A robot-shaped torso stands on a games table, open at the back. This panel closes it. Sizes are from the middle and up from the ledge that the torso stands on.

- The torso's shells are 3 mm thick and end on one flat plane. Their outsides are 409 mm from the middle up to 292 high, about 380 at 322, and 460 from 578 to 712. The shoulders top out at 825; between them the edge dips to about 750.
- A steel column in the middle is 178 mm to either side and 780 high.
- Holes for 4.2 mm tapping screws: 190 mm either side at 45, 345 and 615 high; 320 mm either side at 510 and 675.
- An M4 earth stud goes 140 mm to one side, 95 high.
- Screen and lamps give off about 50 W inside. Below, the torso is open to the ventilated cabinet through a 270 x 285 mm opening in the table, which the drive partly fills.
- It must come off for service. 300 a year.

The panel has a busy outline but no load, which suits a laser and a single flat sheet. I use 1.2 mm DC01, powder coated. It has no folds, because ten screws hold it flat against the column and the shoulders.

The outline follows the shells 1 mm inside their outer face. It covers 2 of the 3 mm of each edge, so no gap shows, yet no steel edge stands out to catch a sleeve. At the bottom it starts 1 mm above the ledge so that it can't bind there. In the middle it rises to the column's top at 780 mm.

Warm air collects high up, so the vents are between 640 and 730 mm: fourteen slots of 120 x 6 mm, about 100 cm² in all. At 6 mm they keep fingers out. The screw holes are 6.5 mm, and a 4 mm hole takes the earth stud.

The screw holes are that wide because their mates are in a welded column and the shelves welded to it, which can be 1 mm out. The usual 4.5 mm would leave a 4.2 mm screw only 0.15 mm each way; 6.5 mm leaves 1.15 mm. An 8 mm screw head wouldn't cover such a hole with the screw at its edge, so a 12 mm washer goes under each head. The panel is centred on the shells before the screws are tightened, so that the play doesn't push its edge out past them.

CAD program (build123d, mm):

```python
"""Back panel."""

import functools
import math
from build123d import *

SIDES = (-1, 1)
TABLE_TOP = 900
APRON_T = 5
SEAT = TABLE_TOP + APRON_T  # the torso stands on the apron
BACK = 765  # the torso's back plane
COLUMN_HALF = 178
COLUMN_TOP = 1685


def polygon(*points):
    """A face inside the points, whichever way round they run."""
    area = sum(a[0] * b[1] - a[1] * b[0] for a, b in zip(points, points[1:] + points[:1]))
    return Face(Wire.make_polygon(points if area > 0 else points[::-1]))


def rectangle(x0, x1, y0, y1, r=0, mode=Mode.ADD):
    with Locations(((x0 + x1) / 2, (y0 + y1) / 2)):
        RectangleRounded(x1 - x0, y1 - y0, r, mode=mode) if r else Rectangle(x1 - x0, y1 - y0, mode=mode)


def holes(points, d):
    with Locations(*points):
        Circle(d / 2, mode=Mode.SUBTRACT)


def slots(points, length, width, rotation=0):
    with Locations(*points):
        SlotOverall(length, width, rotation=rotation, mode=Mode.SUBTRACT)


def grid(xs, ys):
    return [(x, y) for x in xs for y in ys]


def both(*values):
    return [s * v for v in values for s in SIDES]


DRAFT = 3
SLOPE = math.tan(math.radians(DRAFT))
WING_Z, WAIST_Z, CHEST_Z = BACK - 535, BACK - 555, BACK - 505
WING_HALF, WAIST_HALF, CHEST_HALF = 448, 359, 395
WING_BOTTOM, WING_TOP = 430, 813
WING_FLAT = (578, 712)  # the straight stretch of the wing's side
WING_TIP = (353, 305)
CHEST_TOP = 327


@functools.cache
def flank_outlines():
    with BuildSketch(mode=Mode.PRIVATE) as wing:
        with BuildLine():
            low = TangentArc((WING_HALF, WING_FLAT[0]), WING_TIP, tangent=(0, -1))
            Line((WING_HALF, WING_FLAT[0]), (WING_HALF, WING_FLAT[1]))
            high = TangentArc((WING_HALF, WING_FLAT[1]), (420, WING_TOP), tangent=(0, 1))
            Polyline(high @ 1, (318, WING_TOP), (304, 797), (298, 745), (338, 312), low @ 1)
        make_face()
    panel = polygon((120, WING_BOTTOM), (WAIST_HALF, WING_BOTTOM), (380, 600), (330, 755), (120, 730))
    waist = polygon((120, 250), (WAIST_HALF, 250), (WAIST_HALF, 470), (120, 470))
    chest = polygon((120, -60), (CHEST_HALF, -60), (CHEST_HALF, 292), (WAIST_HALF - 6, CHEST_TOP), (120, CHEST_TOP))
    return wing.face(), panel, waist, chest


SHEET = 1.2
STUD_HOLE = 4  # for a self-clinching M4 stud
BACK_SCREW_HOLE = 6.5  # under a 12 mm washer, lets a 4.2 mm screw float 1.15 each way to meet the welded column
WING_BLOCKS_Z = (SEAT + 510, SEAT + 675)
WING_SHELF_SCREW_X = 320
BACK_SCREWS = [*grid(both(COLUMN_HALF + 12), (950, 1250, 1520)), *grid(both(WING_SHELF_SCREW_X), WING_BLOCKS_Z)]
BACK_EARTH = (140, 95)

with BuildPart() as panel:
    with BuildSketch():
        for outline, front in zip(flank_outlines(), (WING_Z, WING_Z, WAIST_Z, CHEST_Z)):
            add(offset(outline, front * SLOPE - 1, kind=Kind.ARC, mode=Mode.PRIVATE))
        rectangle(0, COLUMN_HALF, 0, COLUMN_TOP - SEAT)
        rectangle(0, 600, -100, 1, mode=Mode.SUBTRACT)
        mirror(about=Plane.YZ)
        holes([(x, z - SEAT) for x, z in BACK_SCREWS], BACK_SCREW_HOLE)
        holes([BACK_EARTH], STUD_HOLE)
        slots(grid(both(80), range(640, 731, 15)), 120, 6)
    extrude(amount=SHEET)

result = panel.part
```
